This is the fixed base of a draw latch that pulls a cabinet door onto its foam seal. Take the lever's pivot as datum, x backward and y outward from the cabinet's side.

- Frame: a flat 3 mm plastic wall at y -8, with two 3.4 mm holes at x 9, 6 mm above and below the latch's middle. Its inside can be reached.
- Lever: a channel 25.2 mm wide inside, whose web passes 4.5 mm from the pivot. It is tight on a 2.5 mm pin that turns in your part.
- Claw rivet: 3 mm thick, carried across the lever. Shut, it must be stopped at x 9, y -2.6.
- Opened 100°, the lever's front edge must be stopped at x -5.4, y -2.5.

The claw pulls forward with up to 145 N, 2.5 mm inside the pivot. Pressing the shut lever lands the rivet with about 90 N. It is wiped with water and detergent. Yearly need: 4,000.

One bent piece holds the pivot and both of the lever's stops, so their positions come from one stamping die. It is a channel of 1.2 mm stainless 304, which stands wet wiping. At 24.8 mm wide it leaves the lever 0.2 mm a side.

Two ears carry the pin in 2.6 mm holes. At 145 N they bear 145 / (2 x 1.2 x 2.5) = 24 MPa. Toward the lever's web they reach 3.8 mm from the pivot, and the web passes at 4.5 mm.

Behind the ears the flanks are cut down to 3.9 mm above the frame. The rivet's underside lands there, with the pull 2.5 mm past dead centre. In front they stand 5.5 mm high and stop the lever at 100°.

Two 3 mm holes in the web take pressed-in studs. The web runs 17 mm forward of them, so the pull presses its front edge against the frame. Shut, the studs together see about 145 x 5.5 / 17 = 47 N of tension. As the lever crosses dead centre, the pull runs through the pivot, 8 mm above the frame, and they see about 145 x 8 / 17 = 68 N, still little for two M3 studs.

CAD program (CadQuery, mm):

```python
"""Latch bracket."""

import cadquery as cq

LATCH_T = 1.2
LATCH_PIN = 2.5
LATCH_PLAY = 0.2
CLAW_PLAY = 0.5
PIVOT, CRANK = (42, 8), (9, -2.6)       # the claw's pull passes 2.5 inside the pivot, past dead centre
CLAW_W = 31
RIVET_D = 3
LEVER_W = CLAW_W - 2 * (LATCH_T + CLAW_PLAY)
BRACKET_W = LEVER_W - 2 * (LATCH_T + LATCH_PLAY)
REST, HEEL = CRANK[1] - RIVET_D / 2, -2.5       # where the rivet lands when shut, and the lever when open
BRACKET_SIDE = [(15, -PIVOT[1], 0), (15, REST, 0.6), (3.7, REST, 0.6), (3.7, 3.7, 3.5), (-3.7, 3.7, 3.5), (-3.4, HEEL, 0.5), (-8, HEEL, 1), (-8, -PIVOT[1], 0)]
BRACKET_HOLES = [(9, -6), (9, 6)]       # for clinch studs

# the flanks' outline, over the full width
bracket = (
    cq.Workplane("XY")
    .polyline([(x, y) for x, y, radius in BRACKET_SIDE])
    .close()
    .extrude(BRACKET_W / 2, both=True)
)
for x, y, radius in BRACKET_SIDE:
    if radius:
        bracket = bracket.edges(cq.selectors.NearestToPointSelector((x, y, 0))).fillet(radius)

# a U of bent sheet, the web at the bottom
bracket = bracket.faces("<Y").edges("|X").fillet(2 * LATCH_T)
inside = (
    cq.Workplane("XY")
    .box(40, 18, BRACKET_W - 2 * LATCH_T, centered=(True, False, True))
    .faces("<Y")
    .edges("|X")
    .fillet(LATCH_T)
    .translate((0, LATCH_T - PIVOT[1], 0))
)
bracket = bracket.cut(inside)

pin = cq.Workplane("XY").circle((LATCH_PIN + 0.1) / 2).extrude(BRACKET_W, both=True)
studs = (
    cq.Workplane("XZ", origin=(0, -PIVOT[1], 0))
    .pushPoints(BRACKET_HOLES)
    .circle(3 / 2)
    .extrude(-LATCH_T)
)

result = bracket.cut(pin).cut(studs)
```
